If a robot's upright arm runs away downward, the piece on its top end has to catch it through an elastomer damper that hangs from it by an M8 stud 8 mm long and pushes up with as much as 10.7 kN. The arm is a 60 mm square aluminium extrusion with solid corners; from the middle of its end, x to the right and y to the back, the damper's axis lies at (4, 81). The same piece anchors the arm's drive belt, whose clamp on the left face hangs from two M5 screws at (−35.4, ±10) and pulls with up to 1,063 N, and 300 are needed a year. When the arm is down, the piece stands beside a conduit bracket whose right edge is at x = −26, from y = 81 backward; the guide rail on the arm's back face reaches to y = 52.

The crash sets the size. The damper's axis is 51 mm behind the arm's back face, so the lug bends with 10.7 × 51 = 546 N·m. At 52 mm wide and 20 mm thick it sees 546,000 / (52 × 20² / 6) = 157 MPa, against 240 MPa at yield for 6061-T6. An 8.5 mm radius eases the corner where the lug meets the head.

The outline is one flat shape, 76 × 131 mm, milled from 20 mm plate. It reaches 16 mm past the arm's left face to hold the belt clamp's two screws, whose heads are sunk 6 mm.

Four M6 screws go into the extrusion's corners at ±23.5 mm, with 12.5 mm of metal under their heads. In a crash the head tips about the arm's front edge, and the two rear screws pull about 10.7 × 111 / 53.5 / 2 = 11 kN each. They are therefore class 12.9. The damper's thread is blind, 10 mm deep.

The part in FreeCAD (millimetres):

```python
"""Arm head. Reaches over the belt's clamp, and back to carry the buffer that catches the arm.

The origin is in the middle of the arm's lower end, so the head lies on the upper end at z = 1145 to 1165.
"""

import math
import FreeCAD as App
import Part
from FreeCAD import Vector

BOTH = (-1, 1)
Y_RANGE = (0, 800)
RUN_OUT = 10
Y_ENDS = (Y_RANGE[0] - RUN_OUT, Y_RANGE[1] + RUN_OUT)
ARM_DROP = 968
Y_BUFFER = dict(d=43, length=38, stroke=18, m=8, joules=(112, 165))
BUFFER_STUD = 8
STRIKE = (40, 38, 6)
Y_STACK = Y_BUFFER["length"] + STRIKE[2]
X_BLOCK = dict(height=24, width=34, length=61, under=4.3, across=26, along=26)
CLAMP_PULL = (10, 5.4)
X_SEAT = 105
X_PLATE_BACK = X_SEAT - X_BLOCK["height"]
X_PLATE_TOP = 123
ARM_SIDE = 60
ARM_HALF = ARM_SIDE / 2
ARM_LENGTH = ARM_DROP + X_PLATE_TOP + Y_STACK - Y_ENDS[0]
CORNER_SCREW = 23.5
ARM_PLATE, ARM_PLATE_LEFT = 14, -46
Y_BUFFER_AT, LUG, LUG_END, HEAD_LUG_LEFT = (4, X_PLATE_BACK), 20, 101, -22  # the buffers bulge clear of the rail and the conduit bracket
PITCH = {3: 0.5, 4: 0.7, 5: 0.8, 6: 1, 8: 1.25, 10: 1.5, 12: 1.75, 16: 2}
CLEARANCE = {3: 3.4, 4: 4.5, 5: 5.5, 6: 6.6, 8: 9, 16: 17.5}
COUNTERBORE = {4: 8, 5: 9.5, 6: 11, 8: 15}
DRILL_POINT = 140


def corners(a, b):
    return [(i * a, j * b) for i in BOTH for j in BOTH]


HEAD_SCREWS = dict(m=6, grip=12.5, places=corners(CORNER_SCREW, CORNER_SCREW))  # class 12.9
Y_TENSION_SCREWS = dict(m=5, grip=ARM_PLATE, places=[(-ARM_HALF - CLAMP_PULL[1], side * CLAMP_PULL[0]) for side in BOTH])


def prism(points, start, end):
    """The outline from start to end along z, its corners rounded by each point's third value."""
    wire = Part.makePolygon([Vector(x, y, start) for x, y, r in points + points[:1]])
    solid = Part.Face(wire).extrude(Vector(0, 0, end - start))
    for x, y, r in points:
        middle = Vector(x, y, (start + end) / 2)
        edges = [e for e in solid.Edges if e.CenterOfMass.distanceToPoint(middle) < 0.01]
        solid = solid.makeFillet(r, edges)
    return solid


def clearance(shape, screws):
    """Clearance holes for the screws, and counterbores down to their heads."""
    m, grip = screws["m"], screws["grip"]
    for x, y in screws["places"]:
        shape = shape.cut(Part.makeCylinder(CLEARANCE[m] / 2, LUG, Vector(x, y, ARM_LENGTH)))
        shape = shape.cut(Part.makeCylinder(COUNTERBORE[m] / 2, LUG - grip, Vector(x, y, ARM_LENGTH + grip)))
    return shape


def thread(shape, place, m, depth):
    """A tapped hole upward from the place, with its core drilled deeper."""
    pitch = PITCH[m]
    core = math.ceil((m - pitch) * 10 - 1e-6) / 10
    drilled = depth + 2 * pitch
    point = core / 2 / math.tan(math.radians(DRILL_POINT / 2))
    shape = shape.cut(Part.makeCylinder(m / 2, depth, place))
    shape = shape.cut(Part.makeCylinder(core / 2, drilled, place))
    return shape.cut(Part.makeCone(core / 2, 0, point, place + Vector(0, 0, drilled)))


points = [
    (ARM_PLATE_LEFT, -ARM_HALF, 3),
    (ARM_HALF, -ARM_HALF, 3),
    (ARM_HALF, LUG_END, 3),
    (HEAD_LUG_LEFT, LUG_END, 3),
    (HEAD_LUG_LEFT, ARM_HALF, 8.5),
    (ARM_PLATE_LEFT, ARM_HALF, 3),
]
head = prism(points, ARM_LENGTH, ARM_LENGTH + LUG)
head = clearance(head, HEAD_SCREWS)
head = clearance(head, Y_TENSION_SCREWS)
head = thread(head, Vector(*Y_BUFFER_AT, ARM_LENGTH), Y_BUFFER["m"], BUFFER_STUD + 2)

result = head
Part.show(result)
```
